Under each lid of a two-head vacuum pump this gasket seals two valve rooms from the outside and from each other. The lid and its seat on the head are 73 mm across, and the rooms reach out to 65 mm diameter. Measured from the centre, six M4 screws stand at (±23.5, ±20.5) and (0, ±18.5), tightened to 0.8 N·m. The 4 mm web between the rooms runs from the edge at (0, 36.5) to the screw at (0, −18.5), then aside to the one at (23.5, −20.5). One room may hold 2 bar gauge while the other is at suction, with water and ethanol vapour. Technicians remove it for cleaning, and it must seal whichever way they put it back. Two per pump: 6,000 a year.

The awkward point is the web, which turns aside on one side only. A gasket that simply copied it would leak when turned round or over. I take the quarter of the plan where the room is smallest and mirror it into all four. The two windows are then symmetric, and rubber covers the web in every position the screws allow. The four outer screws stand on a 47 × 41 mm rectangle, so the gasket can't go on crosswise.

It is cut by steel-rule die from 1 mm chloroprene, which stands water and ethanol vapour. The screws should squeeze it to about 0.8 mm, or 20%. The rim outside the rooms is 4 mm wide, enough to cut cleanly and lie flat. The screw holes are 4.5 mm.

CAD program (FreeCAD, mm):

```python
"""Lid gasket."""

import math

import FreeCAD as App
import Part
from FreeCAD import Vector

LEFT, RIGHT = -1, 1
SIDES = (LEFT, RIGHT)
ROOM_R = 32.5
WEB_W = 4
GASKET_T = 1
LID_R = 36.5
LID_SCREW_X, LID_SCREW_Y, WEB_SCREW = 23.5, 20.5, 18.5  # not square, so that the gasket can't go on crosswise
LID_SCREWS = [(x * LID_SCREW_X, y * LID_SCREW_Y) for x in SIDES for y in SIDES] + [(0, y * WEB_SCREW) for y in SIDES]


def screw_cylinders(radius):
    return [Part.makeCylinder(radius, GASKET_T, Vector(x, y, 0)) for x, y in LID_SCREWS]


def gasket_windows():
    """Alike in all four quarters, so that the web is covered whichever way round the gasket lies."""
    # The web turns aside, from the screw in the middle to the one at the corner
    slope = (LID_SCREW_Y - WEB_SCREW) / LID_SCREW_X
    x1, x2 = WEB_W / 2, LID_R
    y1, y2 = [WEB_SCREW + slope * x - WEB_W / 2 * math.hypot(1, slope) for x in (x1, x2)]
    outline = Part.makePolygon([
        Vector(LEFT * x1, -y1, 0),
        Vector(LEFT * x1, y1, 0),
        Vector(LEFT * x2, y2, 0),
        Vector(LEFT * x2, -y2, 0),
        Vector(LEFT * x1, -y1, 0),
    ])
    window = Part.Face(outline).extrude(Vector(0, 0, GASKET_T))
    window = window.common(Part.makeCylinder(ROOM_R, GASKET_T))
    window = window.cut(screw_cylinders(4.2)).Solids[0]
    corners = [e for e in window.Edges if e.BoundBox.ZLength > GASKET_T / 2]
    window = window.makeFillet(1.2, corners)
    return [window, window.mirror(Vector(0, 0, 0), Vector(1, 0, 0))]


gasket = Part.makeCylinder(LID_R, GASKET_T)
gasket = gasket.cut(gasket_windows() + screw_cylinders(4.5 / 2))

result = gasket
Part.show(result)
```
